A microscope's condenser barrel, about 3 N with its lenses, hangs from a plate that also closes the slot of the phase slider above it. The plate bolts up against a mount 84 mm across with four M3 button-head screws (heads 5.7 mm across and 1.65 mm high), 37.5 mm from the light axis at 25° to either side of front and rear. The slider, 48 mm wide with windows up to 36 mm, runs on the plate's top face. The barrel is 66 mm across, has an M60 x 0.75 outside thread nearly 6 mm long, and its shoulder must sit 10 mm below that top face to keep the phase rings in focus. To centre the rings' image, the fitter must be able to shift plate and barrel by 0.5 mm in any direction before tightening. Users wipe it with 70% ethanol, and hands work just beneath. 3,000 a year.

The plate has to hold a lens barrel square to the light and still move sideways by 0.5 mm. It is turned from aluminium bar, so that thread and shoulder are cut on one axis, and anodised.

The sideways shift comes from the screw holes: 4 mm for M3 screws gives 0.5 mm each way. The counterbores are 7 mm wide, so the 5.7 mm heads can move along, and 1.7 mm deep, so they lie flush above the user's hands. They leave 1.8 mm of the 3.5 mm flange under the heads.

Boss and rim match barrel and mount in diameter. The counterbores run from 34 to 41 mm radius and so just fit between the 66 mm boss and the 84 mm rim.

The boss reaches 10 mm below the top face, where the barrel's shoulder stops. Inside are 6 mm of thread and 1.4 mm of run-out, which leaves a 2.6 mm web for the slider to run on. Its 38 mm hole still clears the widest window, 36 mm, when the plate is shifted.

The model, in OpenSCAD:

```openscad
// Slider plate.

$fn = 192;
eps = 0.01;

FINE = 0.75;  // pitch of the barrel's thread
RUN_OUT = 1.4;

BARREL_THREAD = 60;
THREAD_L = 6;
MOUNT_D = 84;
MOUNT_BORE = 38;
PLATE_T = 3.5;
PLATE_H = 10;
PLATE_HOLE = 4;
PLATE_COUNTERBORE = [7, 1.7];  // the condenser shifts 0.5 each way on its screws, to centre the rings' image
PLATE_SCREWS = [for (a = [-25, 25, 155, 205]) polar(37.5, a)];
BARREL_D = 66;

function polar(radius, angle) = radius * [cos(angle), sin(angle)];

// Profile of a fine inside thread with its run-out, from the run-out down to the mouth.
function socket(d, mouth, end) =
    let (core = (d - FINE) / 2)
    [[core, end + RUN_OUT], [core, end], [d / 2, end], [d / 2, mouth]];

SLIDER_PLATE = concat(
    [[MOUNT_BORE / 2, 0], [MOUNT_BORE / 2, THREAD_L + RUN_OUT - PLATE_H]],
    socket(BARREL_THREAD, -PLATE_H, THREAD_L - PLATE_H),
    [[BARREL_D / 2 - 0.4, -PLATE_H], [BARREL_D / 2, 0.4 - PLATE_H], [BARREL_D / 2, -PLATE_T],
     [MOUNT_D / 2, -PLATE_T], [MOUNT_D / 2, 0]]
);

module screw_hole() {
    translate([0, 0, -eps])
        cylinder(d = PLATE_COUNTERBORE[0], h = PLATE_COUNTERBORE[1] + eps);
    translate([0, 0, -1])
        cylinder(d = PLATE_HOLE, h = PLATE_T + 2);
}

difference() {
    rotate_extrude()
        polygon(SLIDER_PLATE);
    for (p = PLATE_SCREWS)
        translate([p[0], p[1], -PLATE_T])
            screw_hole();
}
```
